Design a short shaft that links a bevel gear to a spur gear in a robot's wrist. Positions are in mm along it from the bevel pair's apex.

- Bevel gear: bore 15, from 19 to 34, with a 1 mm shim behind it. It is driven by two opposite 5 × 5 × 12 keys and clamped by an M5 screw and washer that must bear on the gear.
- Two 6206 bearings (bore 30, width 16) at 38 to 54 and 70 to 86. Their outer rings slide.
- Spur gear: bore 30, from 86 to 105, shrunk on over an 8 × 7 × 18 key. It must not creep off.
- Torque peaks at 21.8 N m in both directions, at up to 3,240 rpm.
- The bevel mesh depends on the shaft running true.
- Two per robot, 3,000 a year.

Everything is stacked from one collar. The shaft is Ø37 between the bearings, from 54 to 70 mm, and both inner rings seat against it. The spur gear's hub then rests on the second bearing, and a circlip in a Ø28.6 groove at 105 mm keeps it there.

The bevel end steps down to Ø15 at 35 mm, which leaves 1 mm for the shim. It stops at 19.5 mm, half a millimetre inside the gear, so that the end screw clamps gear and shim and not the shaft. Two opposite key seats halve the load on each key, to about 55 MPa at the peak, and keep the nose balanced.

I turn it from heat-treated 42CrMo4, since a nose weakened by two slots and an M5 thread wants a strong core. It needs no hardening, as nothing rubs on it. All seats are ground in one holding, which keeps the bevel gear true to the bearings. But a grinding wheel leaves a radius in an inner corner, and at 35 mm the shim would ride on it and tilt the gear. So that corner has an undercut, 2 mm wide, 0.2 mm deep and 0.1 mm into the shoulder, and the shim lies flat. The collar's two corners have a radius of 0.6 mm, which the bearings' rings clear, as their own corners are rounded by 1 mm.

CAD program (build123d, mm):

```python
"""Cross shaft."""

import math
from collections import namedtuple
from build123d import *

FORE_L = 1225
SLIP = 0.02
LEAD = 0.8
Thread = namedtuple("Thread", "pitch core clear head key")
M = {3: Thread(0.5, 2.5, 3.4, 5.5, 2.5), 4: Thread(0.7, 3.3, 4.5, 7, 3), 5: Thread(0.8, 4.2, 5.5, 8.5, 4), 6: Thread(1, 5, 6.6, 10, 5),
     8: Thread(1.25, 6.8, 9, 13, 6), 10: Thread(1.5, 8.5, 11, 16, 8), 12: Thread(1.75, 10.2, 13.5, 18, 10),
     16: Thread(2, 14, 17.5, 24, 14), 20: Thread(2.5, 17.5, 22, 30, 17)}
Clip = namedtuple("Clip", "groove t wide")
SHAFT_CLIP = {30: Clip(28.6, 1.5, 3.5), 50: Clip(47, 2, 5.1)}  # DIN 471
SNAP_RING = Clip(43.2, 1.5, 2.3)  # SB 42
Key = namedtuple("Key", "form wide high long depth")  # DIN 6885; form A has round ends, B square ones
GEAR_KEY, MITRE_KEY, TRANSFER_KEY = Key("A", 4, 4, 10, 2.5), Key("B", 5, 5, 12, 3), Key("A", 8, 7, 18, 4)  # the first is for hollow shafts, whose walls take no larger one
MOTOR_COLLAR = 14
Bearing = namedtuple("Bearing", "name bore od width grams")
B61806 = Bearing("61806-2RS", 30, 42, 7, 26)
B61910 = Bearing("61910", 50, 72, 12, 130)
B6202, B6206, B6010 = Bearing("6202-2RS", 15, 35, 11, 45), Bearing("6206", 30, 62, 16, 200), Bearing("6010", 50, 80, 16, 260)
GEARBOX_SEAL = (55, 72, 8)
MODULE, BACKLASH, PRESSURE = 2, 0.1, 20
WRIST_FACE_W = 10
WHEEL_STEP = 17
TRANSFER_TEETH = 52
Mitre = namedtuple("Mitre", "module teeth face bore front back")
SMALL_MITRE, LARGE_MITRE = Mitre(2.5, 20, 10, 15, 19, 34), Mitre(3, 24, 11, 30, 35, 64)  # front and back of the hub, from the apex
SHIM_T = 1
NOSE_GAP = 0.5
KEY_GAP = 0.3
MITRE_SCREW = (5, 16)
UNDERCUT = (2, 0.2, 0.1)  # behind the shim: width, depth, and depth into the shoulder
COLLAR_R = 0.6  # in the cross shaft's collar corners; the rings of a 6206 have 1
Splines = namedtuple("Splines", "module teeth long runout")
J6_SPLINES = Splines(0.5, 24, 18, 13)
SPLINE_PLAY = 0.02
STUB_D, STUB_COLLAR, STUB_END, STUB_MOUTH, SPLINE_PILOT = 18, (20, 2), 108, 14, 8
WHEEL_HUBS = {"J6": (12, 24, 2), "J5": (30, 33, 6), "J4": (50, 57, 5)}  # bore, and the diameter and length of the boss
HUB_BORE = {12: 11.97, 15: 15.01, 30: 29.97, 50: 49.97}
CROSS_BEARINGS, TRANSFER_Y = (38, 70), 95
CLIP_END = {30: 3.8, 50: 5.5}  # shaft beyond a gear, for its circlip
FLOAT = 1  # end room for heat, in the stub shaft's splines; the cross shaft doesn't use it
GEARBOX_X = (262, 335)
GEARBOX_WALL = 12
J4_FACE = 970
X, Y, Z = Vector(1, 0, 0), Vector(0, 1, 0), Vector(0, 0, 1)


def sin(degrees):
    return math.sin(math.radians(degrees))


def cos(degrees):
    return math.cos(math.radians(degrees))


def tan(degrees):
    return math.tan(math.radians(degrees))


def polar(r, degrees):
    return (r * cos(degrees), r * sin(degrees))


def corners(w, h):
    return [(sx * w / 2, sy * h / 2) for sx, sy in ((1, 1), (-1, 1), (-1, -1), (1, -1))]


def facing(way, x=0, y=0, z=0):
    """The plane through a point that looks along one of the axes."""
    return Plane((x, y, z), x_dir=Y if way.X else X, z_dir=way)


def spot(plane, u, v, w=0, turn=0):
    return Plane(plane.location * Pos(u, v, w) * Rot(0, 0, turn))


def hull(circles, plane=Plane.XY):
    """The face inside a band round circles (u, v, r), listed anticlockwise."""
    normals = [math.degrees(math.atan2(b[1] - a[1], b[0] - a[0]) - math.acos((a[2] - b[2]) / math.dist(a[:2], b[:2])))
               for a, b in zip(circles, [*circles[1:], circles[0]])]
    rim = lambda c, angle: Vector(c[:2]) + Vector(polar(c[2], angle))
    edges = []
    for k, c in enumerate(circles):
        enter, leave = normals[k - 1], normals[k]
        edges.append(Edge.make_three_point_arc(rim(c, enter), rim(c, enter + (leave - enter) % 360 / 2), rim(c, leave)))
        edges.append(Edge.make_line(rim(c, leave), rim(circles[(k + 1) % len(circles)], leave)))
    return plane * Face(Wire(edges))


def outline(points, plane=Plane.XY):
    """A face through corners (u, v), or (u, v, radius) where they are rounded."""
    with BuildSketch() as sketch:
        with BuildLine():
            Polyline(*(p[:2] for p in points), close=True)
        make_face()
        for u, v, radius in (p for p in points if len(p) == 3):
            fillet(sketch.vertices().sort_by_distance((u, v, 0))[0], radius)
    face = sketch.face()
    return plane * (face if face.normal_at().Z > 0 else -face)


def oblong(w, h, r, plane=Plane.XY):
    return hull([(u, v, r) for u, v in corners(w - 2 * r, h - 2 * r)], plane)


def disc(d, plane=Plane.XY):
    return Face(Wire.make_circle(d / 2, plane))


def turned(profile, plane=Plane.XY, mode=Mode.ADD):
    """Revolves a profile (r, height) about the plane's normal."""
    section = outline(profile, Plane(plane.origin, x_dir=plane.x_dir, z_dir=-plane.y_dir))
    return revolve(section, Axis(plane.origin, plane.z_dir), mode=mode)


def band(bore, od, low, high):
    return [(bore / 2, low), (od / 2, low), (od / 2, high), (bore / 2, high)]


Seat = namedtuple("Seat", "name at d high cored keep fit", defaults=(0, 0, False))
Flat = namedtuple("Flat", "name at w h high")
Groove = namedtuple("Groove", "name at d high through keep corner", defaults=(0, 0))  # cut sideways: from a bore, or with keep from outside a flange; with corner it is square
Holes = namedtuple("Holes", "name at points d deep m thread pitch", defaults=(0, 0, 0))
FLAT_CORNER = 10


def tapped(name, at, points, m, thread):
    return Holes(name, at, points, M[m].core, thread + 2 * M[m].pitch, m, thread, M[m].pitch)


def machine(*groups):
    """Takes the listed features off the part being built."""
    for cut in (cut for group in groups for cut in group):
        if isinstance(cut, Holes):
            r = cut.d / 2
            mouth = [(r, -cut.thread), (cut.m / 2, -cut.thread), (cut.m / 2, 2)] if cut.m else [(r, 2)]
            hole = turned([(0, -cut.deep - r / tan(59)), (r, -cut.deep), *mouth, (0, 2)], mode=Mode.PRIVATE)
            add([spot(cut.at, *p) * hole for p in cut.points], mode=Mode.SUBTRACT)
        elif isinstance(cut, Flat):
            extrude(oblong(cut.w, cut.h, FLAT_CORNER, cut.at), cut.high, mode=Mode.SUBTRACT)
        elif isinstance(cut, Groove) and cut.corner:
            extrude(oblong(cut.d, cut.d, cut.corner, cut.at), cut.high, mode=Mode.SUBTRACT)
        elif isinstance(cut, Groove):
            turned(band(cut.keep, cut.d, 0, cut.high), cut.at, Mode.SUBTRACT)
        else:
            r, k, h = cut.d / 2, cut.keep / 2, cut.high
            wall = [(r, h - LEAD), (r + LEAD, h)] if cut.fit else [(r, h)]
            spigot = [(k - LEAD, h), (k, h - LEAD)] if k else [(0, h)]
            turned([(k, 0), (r, 0), *wall, *spigot], cut.at, Mode.SUBTRACT)


J4_CASE = facing(-X, x=J4_FACE)
J4_BEARING = J4_CASE.offset(50)


def stepped(bore, *steps, lead=0.5):
    """The profile of a hub: steps (diameter, from, to) from one end to the other, with a lead-in at both ends."""
    rim = [(d / 2, z) for d, *ends in steps for z in ends]
    (r0, z0), (r1, z1), r = rim[0], rim[-1], bore / 2
    inside = [(r + lead, z1), (r, z1 - lead), (r, z0 + lead), (r + lead, z0)] if bore else [(0, z1), (0, z0)]
    return [(r0 - lead, z0), (r0, z0 + lead), *rim[1:-1], (r1, z1 - lead), (r1 - lead, z1), *inside]


def flank(module, teeth, top=1, backlash=BACKLASH):
    """(radius, angle from the tooth's middle) up an involute flank, from the root to that many modules over the pitch circle."""
    pitch = module * teeth / 2
    base, root = pitch * cos(PRESSURE), pitch - 1.25 * module
    roll = lambda r: math.tan(a := math.acos(min(base / r, 1))) - a
    half = (math.pi * module / 2 - backlash) / (2 * pitch) + roll(pitch)
    return [(r, math.degrees(half - roll(r))) for r in (root + k * (1.25 + top) * module / 6 for k in range(7))]


def toothed(teeth, z, module=MODULE, top=1, backlash=BACKLASH):
    """A spur gear's outline, one tooth on +x."""
    edges, step, form = [], 360 / teeth, flank(module, teeth, top, backlash)
    for k in range(teeth):
        up, down = ([polar(r, k * step + sign * a) for r, a in form] for sign in (-1, 1))
        root, angle = form[0]
        edges += [Edge.make_spline(up), Edge.make_line(up[-1], down[-1]), Edge.make_spline(down[::-1]), Edge.make_line(down[0], polar(root, (k + 1) * step - angle))]
    return Pos(0, 0, z) * Face(Wire(edges))


def tip_d(splines):
    return splines.module * (splines.teeth + 2)


def minor_d(splines):
    """The hub's bore, before it is broached."""
    return splines.module * (splines.teeth - 2)


def spline_bore(splines, z=0):
    return toothed(splines.teeth, z, splines.module, 1 + SPLINE_PLAY / 2 / splines.module, 0)


def cut_splines(splines, low):
    teeth = toothed(splines.teeth, low, splines.module, 1.05, SPLINE_PLAY)
    extrude(disc(tip_d(splines) + 2, facing(Z, z=low)) - teeth, splines.long, mode=Mode.SUBTRACT)


Keyway = namedtuple("Keyway", "wide reach")


def keyway(bore, wide, proud):
    return Keyway(wide, bore / 2 + proud + 0.3)


def hub_keyway(bore, key):
    return keyway(bore, key.wide, key.high - key.depth)


def key_seat(key, d, z, sign=1):
    """The floor under a key, on the +x or the -x side of a shaft."""
    return Plane((sign * (d / 2 - key.depth), 0, z), x_dir=Z, z_dir=sign * X)


def key_run(key):
    """The straight part of its flank."""
    return key.long - key.wide * (key.form == "A")


def key_slot(key, at=Plane.XY):
    return hull([(sign * key_run(key) / 2, 0, key.wide / 2) for sign in (1, -1)], at)


def cut_key_seat(key, *where):
    extrude(key_slot(key, key_seat(key, *where)), key.high, mode=Mode.SUBTRACT)


Spur = namedtuple("Spur", "teeth low high blank keyway")
TRANSFER_HUB = CROSS_BEARINGS[1] + B6206.width


def spur(teeth, low, wide, bore, way, hub, span):
    start, end = span
    steps = [(hub, start, low), (MODULE * (teeth + 2), low, low + wide), (hub, low + wide, end)]
    return Spur(teeth, low, low + wide, stepped(bore, *(s for s in steps if s[2] > s[1]), lead=0.3), way)


TRANSFER_GEAR = spur(TRANSFER_TEETH, TRANSFER_Y, WRIST_FACE_W, HUB_BORE[B6206.bore], hub_keyway(B6206.bore, TRANSFER_KEY), 43, (TRANSFER_HUB, TRANSFER_Y + WRIST_FACE_W))
Shaft = namedtuple("Shaft", "bore steps keys grooves seats splines", defaults=((), None))
WHEEL_Z = {joint: FORE_L - GEARBOX_X[0] - MOTOR_COLLAR - k * WHEEL_STEP - WRIST_FACE_W for k, joint in enumerate(WHEEL_HUBS)}
HUB_Z = {joint: (z - WHEEL_HUBS[joint][2], z + WRIST_FACE_W) for joint, z in WHEEL_Z.items()}
WHEEL_KEYS = {joint: (GEAR_KEY, d, WHEEL_Z[joint] + WRIST_FACE_W / 2 - 1, 1) for joint, (d, *_) in WHEEL_HUBS.items()}
REAR_BEARING_Z = {"J4": HUB_Z["J4"][0] - B61910.width, "J5": HUB_Z["J5"][0] - B61806.width, "J6": HUB_Z["J6"][1] + MOTOR_COLLAR - GEARBOX_WALL}
J4_SOCKET = (32, 46)  # in the J4 input gear
J4_NOSE, J4_SHOULDER, J4_END = FORE_L - J4_FACE + J4_SOCKET[0], FORE_L - J4_BEARING.origin.X + B6010.width, HUB_Z["J4"][1] + CLIP_END[50]
STUB_SHOULDER, SMALL_NOSE, SMALL_SHOULDER = LARGE_MITRE.front + B6202.width, SMALL_MITRE.front + NOSE_GAP, SMALL_MITRE.back + SHIM_T
J6_BODY = STUB_END + FLOAT / 2
J6_NECK = J6_BODY - J6_SPLINES.runout
J6_NOSE, SNAP_RING_Z = J6_NECK - J6_SPLINES.long, REAR_BEARING_Z["J5"] + B61806.width
MITRE_KEYS = [(MITRE_KEY, SMALL_MITRE.bore, SMALL_MITRE.front + KEY_GAP + MITRE_KEY.long / 2, sign) for sign in (1, -1)]
NOSE_THREAD = tapped("end screw", facing(-Z, z=SMALL_NOSE), [(0, 0)], MITRE_SCREW[0], MITRE_SCREW[1] - 2)
J4_SHAFT = Shaft(40, [(50, J4_NOSE, J4_SHOULDER), (GEARBOX_SEAL[0], J4_SHOULDER, REAR_BEARING_Z["J4"]), (50, REAR_BEARING_Z["J4"], J4_END)],
                 [(GEAR_KEY, 50, FORE_L - J4_FACE + sum(J4_SOCKET) / 2, 1), WHEEL_KEYS["J4"]], [(50, HUB_Z["J4"][1])],
                 [Seat("bearing seat", facing(Z, z=REAR_BEARING_Z["J5"]), B61806.od + 2 * SLIP, J4_END - REAR_BEARING_Z["J5"], fit=True),
                  Groove("snap ring groove", facing(Z, z=SNAP_RING_Z), SNAP_RING.groove, SNAP_RING.t + 0.1, B61806.od)])
STUB_SHAFT = Shaft(0, [(SMALL_MITRE.bore, SMALL_NOSE, STUB_SHOULDER), (STUB_COLLAR[0], STUB_SHOULDER, STUB_SHOULDER + STUB_COLLAR[1]), (STUB_D, STUB_SHOULDER + STUB_COLLAR[1], STUB_END)],
                   MITRE_KEYS, [], [NOSE_THREAD, Holes("socket", facing(Z, z=STUB_END), [(0, 0)], minor_d(J6_SPLINES), STUB_END - J6_NOSE + SPLINE_PILOT + 3)])
STUB_BROACHED = (J6_NOSE - FLOAT, J6_NECK)
CROSS_SHAFT = Shaft(0, [(SMALL_MITRE.bore, SMALL_NOSE, SMALL_SHOULDER), (30, SMALL_SHOULDER, CROSS_BEARINGS[0] + B6206.width), (37, CROSS_BEARINGS[0] + B6206.width, CROSS_BEARINGS[1]),
                        (30, CROSS_BEARINGS[1], TRANSFER_GEAR.high + CLIP_END[30])],
                    [*MITRE_KEYS, (TRANSFER_KEY, 30, (TRANSFER_HUB + TRANSFER_GEAR.high) / 2, 1)], [(30, TRANSFER_GEAR.high)], [NOSE_THREAD])


def shaft_profile(shaft):
    """As turned; the J4 shaft has a ramp for its seals' lips and a bearing seat inside, the stub shaft a funnel for the J6 shaft's pilot, and the cross shaft corners that suit a grinding wheel."""
    profile = stepped(shaft.bore, *shaft.steps, lead=0.3)
    if shaft.splines:
        r, z = shaft.steps[0][0] / 2, shaft.steps[0][1]
        profile[:2] = [(r - 1, z), (r, z + 1)]
    if shaft is J4_SHAFT:
        (r, z), seat, floor = profile[4], shaft.seats[0].d / 2, shaft.seats[0].at.origin.Z
        profile[-4:-2] = [(seat + LEAD, J4_END), (seat, J4_END - LEAD), (seat, floor), (shaft.bore / 2, floor)]
        profile[4:5] = [(r, z - 1.5), (r - 0.6, z)]
    if shaft is STUB_SHAFT:
        r, bore = STUB_MOUTH / 2, minor_d(J6_SPLINES) / 2
        profile[-2:-1] = [(r + 0.3, STUB_END), (r, STUB_END - 0.3), (r, J6_NECK + r - bore), (bore, J6_NECK), (0, J6_NECK)]
    if shaft is CROSS_SHAFT:
        (r, z), (wide, deep, into) = profile[2], UNDERCUT
        for k in (4, 7):  # both sides of the collar
            profile[k] = (*profile[k], COLLAR_R)
        profile[2:3] = [(r, z - wide), (r - deep, z - wide + 3 * deep), (r - deep, z + into, deep), (r + deep, z + into), (r + 1, z)]
    return profile


def cut_groove(d, low):
    turned(band(SHAFT_CLIP[d].groove, d + 2, low, low + SHAFT_CLIP[d].t + 0.1), mode=Mode.SUBTRACT)


shaft = CROSS_SHAFT

with BuildPart() as part:
    turned(shaft_profile(shaft))
    for groove in shaft.grooves:
        cut_groove(*groove)
    for key in shaft.keys:
        cut_key_seat(*key)
    machine(seat for seat in shaft.seats if seat.name != "bearing seat")
    if shaft.splines:
        cut_splines(*shaft.splines)
    if shaft is STUB_SHAFT:
        extrude(spline_bore(J6_SPLINES, STUB_BROACHED[0]), STUB_END - STUB_BROACHED[0], mode=Mode.SUBTRACT)

result = part.part
```
